The hydraulic tank of a gear shaping machine has a bolted steel lid that carries the pump and the valve block. This part seals the joint between lid and tank. Positions are from the middle of the tank.

- Tank rim: flat, 560 × 340 mm outside and 516 × 296 mm inside, with 6 mm corners. It is welded on, so it may not be quite flat.
- Lid: flat steel, 8 mm thick, with the rim's outline.
- Ten M6 screws pass through the joint: eight at x = ±90 and ±269 mm with y = ±159 mm, and two at x = ±269 mm with y = 0. Their holes are tapped right through the rim and open into the tank.
- With the screws tight, the lid stands 1.25 mm off the rim.
- Hydraulic oil splashes the joint from inside. The tank is vented, so there is no pressure.
- 40 a year.

The joint has to hold back splashed oil at no pressure, on a welded rim that may be a little uneven. A soft flat gasket does that without a machined groove. Nitrile rubber stands hydraulic oil.

The sheet is 1.5 mm thick. Closed to 1.25 mm it is squeezed by 0.25/1.5 = 17%, which lets it follow the rim between screws that stand up to 180 mm apart.

It covers the whole 22 mm width of the rim. The 6.6 mm screw holes lie in the middle of that width, so (22 − 6.6)/2 = 7.7 mm of rubber remains on each side of every screw, and oil that creeps up a thread can't spread outward between rim and lid. It can still rise through the lid's screw hole and weep out under the head, which the gasket can't stop, so the ten screws must be fitted with an oil-resistant thread sealant. The frame is cut in one piece, so no corner has a butt joint to leak.

CAD program (FreeCAD, mm):

```python
"""Tank gasket."""

import FreeCAD as App
import Part
from FreeCAD import Vector


def both(half, middle=0):
    return middle - half, middle + half


def grid(us, vs):
    return [(u, v) for u in us for v in vs]


CLEAR = {3: 3.4, 4: 4.5, 5: 5.5, 6: 6.6, 8: 9, 10: 11, 12: 13.5, 16: 17.5, 20: 22}
GASKET_T = 1.5
OIL_TANK = (560, 340, 200)
TANK_RIM = (22, 8)
TANK_LID_SCREW_D = 6
TANK_LID_SCREW_SPOTS = [*grid((-269, -90, 90, 269), both(159)), *grid(both(269), (0,))]


def block(x, y, z, r):
    """A block between limits, with radius r on the edges along z."""
    box = Part.makeBox(x[1] - x[0], y[1] - y[0], z[1] - z[0], Vector(x[0], y[0], z[0]))
    upright = [e for e in box.Edges if abs(e.tangentAt(e.FirstParameter).z) > 0.9]
    return box.makeFillet(r, upright)


def gasket(width, height, land, r, screw_d, spots):
    outer = block(both(width / 2), both(height / 2), (0, GASKET_T), r)
    opening = block(both(width / 2 - land), both(height / 2 - land), (0, GASKET_T), max(r - land, 6))
    holes = [Part.makeCylinder(CLEAR[screw_d] / 2, GASKET_T, Vector(u, v, 0)) for u, v in spots]
    return outer.cut([opening, *holes])


result = gasket(*OIL_TANK[:2], TANK_RIM[0], 6, TANK_LID_SCREW_D, TANK_LID_SCREW_SPOTS)
Part.show(result)
```
